- Carries six bought electronic boxes in a drone's nose, and lifts out with them through a hatch opening of 184 × 260.
- Stands on four M4 posts. From the tray's middle these are at 74 to each side, 88 ahead and 88 behind.
- Cables 4 thick rise past it, 92 to each side of the middle.
- Boxes, width × length: turret controller 50 × 50, satellite receiver 44 × 44, video encoder 52 × 56, radio 50 × 84, autopilot 50 × 80, backup battery 38 × 70. Together 0.56 kg.
- Each box has two M3 threads 8 deep in its base, on the middle line of its longer side, 9 from the ends.
- Receiver and radio carry aerials, and the autopilot a compass.
- Landing shock 8.4 g, launch 7.9 g.
- 60 a year, indoors but down to −20 °C.

Aerials and a compass rule out steel and make any metal sheet a nuisance. Plywood 4 mm thick is neither conducting nor magnetic, and a laser cuts outline and holes in one pass.

The boxes fit in two rows of three: controller, receiver and encoder in front; radio, autopilot and battery behind. That needs 166 × 192, which passes the hatch with 9 at each side and clears the rising cables by 7.

At 8.4 g the boxes press with 0.56 × 8.4 × 9.81 = 46 N. Spread over the 176 between posts, that bends the sheet with about 1,000 N mm, or 2.3 MPa, so strength is no issue. Through 4 mm, an M3 × 10 screw still reaches 6 into the box without touching the bottom of its thread.

Post holes are 4.5, box holes 3.4, and the corners have a radius of 12.

The model, in CadQuery:

```python
"""Avionics tray. y runs aft from the face of the drone's nose, so the tray's middle lies at y = 204."""

import cadquery as cq

CLEAR = {2.5: 2.9, 3: 3.4, 4: 4.5, 5: 5.5, 6: 6.6}  # clearance holes
THIN = 4
TRAY, TRAY_Y = (166, 192), 204
TRAY_POSTS = [(x, y) for x in (-74, 74) for y in (116, 292)]
TRAY_UNITS = {"Turret controller": ((50, 50, 16), (-52, 155)), "Satellite receiver": ((44, 44, 16), (0, 155)), "Video encoder": ((52, 56, 20), (53, 158)),
              "Radio": ((50, 84, 22), (-55, 240)), "Autopilot": ((50, 80, 22), (0, 240)), "Backup cell": ((38, 70, 20), (55, 240))}
UNIT_EDGE = 9


def unit_holes(size, about=(0, 0)):
    """A bought box has two tapped holes in its base, on its longer side."""
    reach = max(size[:2]) / 2 - UNIT_EDGE
    return [(about[0] + k * reach, about[1]) if size[0] >= size[1] else (about[0], about[1] + k * reach) for k in (-1, 1)]


tray = (
    cq.Workplane("XY", origin=(0, TRAY_Y, 0))
    .box(*TRAY, THIN)
    .edges("|Z")
    .fillet(12)
    .faces(">Z")
    .workplane(origin=(0, 0, 0))
    .pushPoints(TRAY_POSTS)
    .hole(CLEAR[4])
    .pushPoints([p for unit in TRAY_UNITS.values() for p in unit_holes(*unit)])
    .hole(CLEAR[3])
)

result = tray
```
